On a cutting robot's arm, hoses lie in a U-shaped plastic holder. This part closes the U so that they can't jump out when the arm swings.

- The U's two tips are rounded, 11 mm across and 22 mm deep along the hoses; their centres are 45 mm apart.
- Each tip has a socket in its end: 7.4 mm wide along the hoses and 3.6 mm thick. From 7 mm down it widens to 9.4 mm, and it ends 10.5 mm deep.
- It must go on and come off by hand, many times, without tools or loose fasteners.
- Only the hoses' light pressure acts on it.
- Nothing may project into the hose space between the tips.
- Quantity: 400 a year.

Fitting without tools means a snap, and the sockets already offer a step to catch. PA12 is tough enough to flex repeatedly, and powder printing forms the small barbs with no mould to pay for at 400 a year.

The bar is a flat strip, 56 × 12 × 4 mm, as long as the U is wide over its tips. The hose side stays flat between the sockets.

Under each end stand two prongs, 3 mm thick for the 3.6 mm socket. Each is 1.4 mm across and 10 long, with a 4 mm gap between them to bend into. The barbs spread to 8.6 mm, so each prong gives way by 0.6 mm in the 7.4 mm mouth. The strain is about 1.5 × 1.4 × 0.6 / 7.7² = 2%.

The barb's upper side slopes at 45° instead of being square, so a firm pull releases the bar again.

The model, in FreeCAD:

```python
"""Holder bar. It shuts the holder over the hoses."""

import FreeCAD as App
import Part
from FreeCAD import Vector

HOLDER = dict(inner=18, outer=27, depth=22, offset=28, foot=8, horn=11)  # for the cell's hoses
HOLDER_BAR = (56, 12, 4)
BAR_PRONG = [(2, 0), (3.4, 0), (3.4, -6.8), (4.3, -7.7), (3, -10), (2, -10)]
PRONG_W = 3
BAR_ENDS = [s * (HOLDER["inner"] + HOLDER["outer"]) / 2 for s in (-1, 1)]


def oblong(w, h, r, depth):
    box = Part.makeBox(w, h, depth, Vector(-w / 2, -h / 2, 0))
    return box.makeFillet(r, [e for e in box.Edges if e.BoundBox.ZLength > depth / 2])


bar = oblong(*HOLDER_BAR[:2], 3, HOLDER_BAR[2])
prongs = []
for end in BAR_ENDS:
    for s in (-1, 1):
        points = [Vector(end - PRONG_W / 2, s * v, w) for v, w in BAR_PRONG]
        outline = Part.Face(Part.makePolygon(points + points[:1]))
        prongs.append(outline.extrude(Vector(PRONG_W, 0, 0)))

result = bar.multiFuse(prongs).removeSplitter()
Part.show(result)
```
